This arm carries the left front motor of a folding racing quadcopter. Datum: pivot axis, arm underside z = 0, folded arm along +x (aft), +y toward the craft's centre plane, mm.

- It turns 120° outward on an M3 screw, clamped by 335 N between a 10 mm washer above and a 14 mm friction ring below. A 6.7 spigot rises to z = 1.25.
- A fixed lug stops it at both ends: radius 8.6, 2.6 wide, up to z = 2.25, from 50° to 110° toward +y.
- Motor 100 from the pivot: M2 holes on a 12 × 16 cross, square with the craft when open; 4 N upward, 12 N sideways by hand.
- A mirrored arm works beyond the centre plane, at y = 12.25; never cross it.
- Screw heads pass 2.9 below the underside; the motor's own screws hang 2.3.
- A speed controller rides on top. When open, its leads drop 14 ahead of the pivot, about 4 from the centre plane.

Made 100 times a year, for outdoor use.

Thrust at 100 mm makes this a bending part, so it is a flat blade, 23.5 × 4 mm, printed in ABS on its underside with the beads lengthwise. The pivot bore is drilled.

- Half the width is 11.75 mm, which leaves 0.5 mm to the centre plane when folded.
- The root carries 4 N × 97 mm = 388 N mm on about 50 mm³, after its cuts: 8 MPa.
- A 7 mm socket takes the spigot. A blind groove, 3.2 mm wide and 2.5 mm deep, spans 180°; less the lug's 60°, that gives 120° of swing.
- The underside stays flat, since only 0.6 mm is left under the motor's screws.
- The pad's slots are turned by 30°, so that the motor stands square with the craft when the arm is open.
- A lobe beside the pivot holds the eye for the leads. Its 10 mm flat comes to the centre plane when open.
- Two low arches hold the leads at either end of the speed controller.

CAD program (build123d, mm):

```python
"""Left front arm. Pivot at the origin, underside on z = 0, folded along +x."""

from math import acos, cos, degrees, hypot, radians, sin, tan
from build123d import *

FRONT_SPAN = 24.5
FRONT_PIVOT_Y = FRONT_SPAN / 2
FRONT_REACH = 100  # pivot to motor centre
FRONT_OPEN = 120  # flight: each arm stands on its own stop, and the flats of the two lobes meet on the centre line
EDGE = 0.4  # chamfer on bed edges and at the mouths of bores
PIVOT_BORE = 3.2
PLAY = 0.3  # between printed faces that slide
HEADROOM = 0.25  # one layer
RELIEF_W = 2.4  # strip across a bore in a bridged roof
ARM_W = 23.5
ARM_R = ARM_W / 2
ARM_T = 4
MOTOR_SMALL_PCD = 12  # the slots take the 12 x 16 M2 cross of an 1806 motor, either way round
MOTOR_LARGE_PCD = 16
PAD_HOLE = 6
PAD_WIDE_SLOT = 2.5  # printed slots close by 0.2 and must still pass an M2 screw
PAD_NARROW_SLOT = 2.3  # likewise
LOOP_W = 3.5
LOOP_H = 4
LOOP_WALL = 1.3
FRONT_LOOP_ROUND = 1
LONG_LOOP = 14  # supply and signal leads
SHORT_LOOP = 9.5  # the three motor leads
SHORT_LOOP_FROM_PAD = 13.5
FRONT_LOOP_X = 38
LOBE_Y = 16
LOBE_R = FRONT_PIVOT_Y + LOBE_Y * cos(radians(FRONT_OPEN))
LOBE_FLAT = 10  # meets the other lobe in flight
LOBE_T = 3.5
LOBE_SLOPE = 35
LOBE_BLEND = 25
LOBE_EYE = 5.4
STOP_R = 8.6
STOP_W = 2.6
STOP_H = 2.25  # inside the groove
STOP_FROM = 50  # degrees from aft toward the centre line
STOP_ARC = 60
SOCKET_D = 7  # also the friction washer's bore
SOCKET_DEPTH = 1.5
UP = (Align.CENTER, Align.CENTER, Align.MIN)


def polar(radius, angle, centre=(0, 0)):
    return (centre[0] + radius * cos(radians(angle)), centre[1] + radius * sin(radians(angle)))


def motor_pad(angle):
    """The centre hole and four slots of a motor pad, whose flat underside seats the screws; the wide pair lies at this angle."""
    with BuildSketch() as pad:
        Circle(PAD_HOLE / 2)
        for turn, width in ((0, PAD_WIDE_SLOT), (90, PAD_NARROW_SLOT)):
            with PolarLocations((MOTOR_SMALL_PCD + MOTOR_LARGE_PCD) / 4, 2, angle + turn):
                SlotCenterToCenter((MOTOR_LARGE_PCD - MOTOR_SMALL_PCD) / 2, width)
    return pad.sketch


def roofed_pocket(outline, depth):
    """A pocket under a roof on z = 0. A strip across the bore lies a layer higher, so that the roof bridges without support."""
    with BuildPart() as pocket:
        extrude(outline, depth, dir=(0, 0, -1))
        with BuildSketch():
            add(outline)
            Rectangle(RELIEF_W, ARM_W, mode=Mode.INTERSECT)
        extrude(amount=HEADROOM)
    return pocket.part


def fold_socket():
    """What is cut for the spigot from a fold's upper face, z = 0."""
    with BuildSketch() as bore:
        Circle(SOCKET_D / 2)
    room = roofed_pocket(bore.sketch, SOCKET_DEPTH)
    with BuildPart() as socket:
        with Locations((0, 0, SOCKET_DEPTH)):
            add(room)
        Cone(SOCKET_D / 2 + EDGE, SOCKET_D / 2, EDGE, align=UP)
    return socket.part


def stop_arc(width, height, arc):
    """The left stop's lug or its groove, round the pivot and standing on z = 0."""
    with BuildPart() as stop:
        with BuildSketch(Plane.XZ.rotated((0, 0, STOP_FROM))) as section:
            with Locations((STOP_R, 0)):
                Rectangle(width, height, align=(Align.CENTER, Align.MIN))
            chamfer(section.vertices().group_by(Axis.Y)[-1], EDGE)
        revolve(axis=Axis.Z, revolution_arc=arc)
    return stop.part


def cable_loop(span, rounding):
    """An arch across y that stands on z = 0."""
    with BuildPart() as loop:
        with BuildSketch(Plane.YZ):
            Ellipse(span / 2, LOOP_H)
            Ellipse(span / 2 - LOOP_WALL, LOOP_H - LOOP_WALL, mode=Mode.SUBTRACT)
        extrude(amount=LOOP_W / 2, both=True)
        fillet([face.outer_wire().edge() for face in loop.faces().filter_by(Axis.X)], rounding)
        split(bisect_by=Plane.XY)
    return loop.part


eye = (0, -LOBE_Y)
flank = 90 + FRONT_OPEN  # the way that the lobe's flat looks
flat_start = polar(LOBE_R, flank, eye)
flat_end = polar(LOBE_FLAT, flank - 90, flat_start)
root_start = polar(ARM_R, flank + degrees(acos(FRONT_PIVOT_Y / hypot(*flat_end)) - acos(ARM_R / hypot(*flat_end))))
slope_start = polar(LOBE_R, 270 + LOBE_SLOPE, eye)
slope_end = (slope_start[0] + (-ARM_R - slope_start[1]) / tan(radians(LOBE_SLOPE)), -ARM_R)
loops = {FRONT_LOOP_X: cable_loop(LONG_LOOP, FRONT_LOOP_ROUND), FRONT_REACH - SHORT_LOOP_FROM_PAD: cable_loop(SHORT_LOOP, FRONT_LOOP_ROUND)}
pad = motor_pad(FRONT_OPEN - 90)  # the motor's cross is square with the body when the arm is open
groove = stop_arc(STOP_W + 2 * PLAY, STOP_H + HEADROOM, STOP_ARC + FRONT_OPEN)  # one end stops the folded arm, the other the open one
socket = fold_socket()
with BuildPart() as arm:
    with BuildSketch():
        with BuildLine():
            Line((0, ARM_R), (FRONT_REACH, ARM_R))
            ThreePointArc((FRONT_REACH, ARM_R), (FRONT_REACH + ARM_R, 0), (FRONT_REACH, -ARM_R))
            FilletPolyline((FRONT_REACH, -ARM_R), slope_end, slope_start, radius=LOBE_BLEND)
            ThreePointArc(slope_start, polar(LOBE_R, 270, eye), flat_start)
            Polyline(flat_start, flat_end, root_start)
            ThreePointArc(root_start, (-ARM_R, 0), (0, ARM_R))
        make_face()
        with Locations(eye):  # the leads drop through this eye to the nose
            Circle(LOBE_EYE / 2, mode=Mode.SUBTRACT)
            Rectangle(LOBE_EYE, LOBE_Y - ARM_R, align=(Align.CENTER, Align.MIN), mode=Mode.SUBTRACT)
    extrude(amount=ARM_T)
    chamfer(arm.edges().group_by(Axis.Z)[0], EDGE)
    with Locations((0, -ARM_R, LOBE_T)):  # the lobe lies a step below the arm's face
        Box(FRONT_REACH, LOBE_Y, ARM_T, align=(Align.CENTER, Align.MAX, Align.MIN), mode=Mode.SUBTRACT)
    with BuildSketch():
        with Locations((FRONT_REACH, 0)):
            add(pad)
    extrude(amount=ARM_T, mode=Mode.SUBTRACT)
    add([groove, socket], mode=Mode.SUBTRACT)
    with Locations((0, 0, ARM_T)):
        CounterSinkHole(PIVOT_BORE / 2, PIVOT_BORE / 2 + EDGE, counter_sink_angle=90)
    for x, loop in loops.items():
        with Locations((x, 0, ARM_T)):
            add(loop)

result = arm.part
```
